- A robot's elbow box is open at the back so that fitters can reach a drive belt, a motor and four cable plugs. This part closes it.
- Datum: centre line of the forearm, x across, y up.
- The box's rear edge runs through (0, 70), (57, 68.5), (70, 57), (70, −57), (57, −69.5) and (0, −71), mirrored in x, with corners of R 4. Its rim is 12 mm wide.
- The rim has four M4 threads at (±63, ±38) and takes a rubber gasket, 1 mm thick as cut and 0.8 mm when squeezed.
- The part rides on the moving arm, so weight counts. It carries nothing else.
- Weld fume, dust and some spatter outside.
- 300 a year.

With nothing to carry, the lid's real task is to press a gasket evenly with few screws. Across the box the four at (±63, ±38) stand 126 mm apart, with none along the top or bottom edge. A thin sheet would bow there, so I use 4.76 mm plate.

With these four alone, even that is too weak. To squeeze the rubber by 0.2 mm takes about 1 MPa, or 12 N on each mm of the rim. Under this load half the lid, a strip 70 mm wide, would bow about 0.9 mm between its screws, so the gasket would lie almost loose in the middle of the top and bottom edges, and fume and dust could get in. The lid therefore has holes for two more M4 screws, at (0, 64) and (0, −65). They halve the span, which cuts the bow to a sixteenth, about 0.06 mm.

I ask the box's designer for two more M4 threads at these places, and the gasket's designer for two more 4.5 mm holes. At the lower one the box has only 10 mm of metal before its hollow, so that thread goes right through, and thread locker on the screw keeps the fume out.

Aluminium 5052-H32 keeps it to about 19,100 mm² × 4.76 mm × 2.68 g/cm³ = 0.24 kg. Steel would be nearly three times that, on a moving arm.

The shape is flat, so it is laser cut complete with its six 4.5 mm holes; there is no pattern to buy and nothing to machine. The outline repeats the box's edge, including its slightly roofed top and bottom, so the lid lies flush and covers the full 12 mm rim. Tumbling takes off the burrs before painting.

The model, in FreeCAD:

```python
"""Elbow lid."""

import FreeCAD as App
import Part
from FreeCAD import Vector

ELBOW_OFFSET = 155
CLEARANCE = {3: 3.4, 4: 4.5, 5: 5.5, 6: 6.6, 8: 9, 10: 11, 12: 13.5, 14: 15.5}  # ISO 273 medium


def corners(u, v, centre=(0, 0)):
    return [(centre[0] + a * u, centre[1] + b * v) for a, b in ((1, 1), (-1, 1), (-1, -1), (1, -1))]


CASE_HALF = 70
CASE_LOW = 84
CASE_TOP = 225
CASE_BEVEL = 13
LID_T = 4.76
LID_BOLT_SIZE = 4
LID_BOLTS = [*corners(63, 38), (0, 64), (0, -65)]  # the last two keep the lid from bowing off its gasket


def case_section():
    """The elbow's box, seen from the front: roofed a little, for draft."""
    edge = CASE_HALF - CASE_BEVEL
    right = [(edge, CASE_LOW + 1.5), (CASE_HALF, CASE_LOW + CASE_BEVEL + 1), (CASE_HALF, CASE_TOP - CASE_BEVEL), (edge, CASE_TOP - 1.5)]
    points = [(0, CASE_LOW), *right, (0, CASE_TOP), *[(-x, z) for x, z in right[::-1]]]
    points.append(points[0])
    return Part.Face(Part.makePolygon([Vector(x, z, 0) for x, z in points]))


def holes_through(spots, size, thickness):
    """The clearance holes of a set of screws."""
    return [Part.makeCylinder(CLEARANCE[size] / 2, thickness + 2, Vector(u, v, -1)) for u, v in spots]


thickness = LID_T

face = case_section().translated(Vector(0, -ELBOW_OFFSET, 0))
lid = face.extrude(Vector(0, 0, thickness))

# round the upright edges, except the two on the ridges of the roofs
upright = [e for e in lid.Edges if e.BoundBox.ZLength > thickness / 2 and abs(e.CenterOfMass.x) > 1]
lid = lid.makeFillet(4, upright)

result = lid.cut(holes_through(LID_BOLTS, LID_BOLT_SIZE, thickness))
Part.show(result)
```
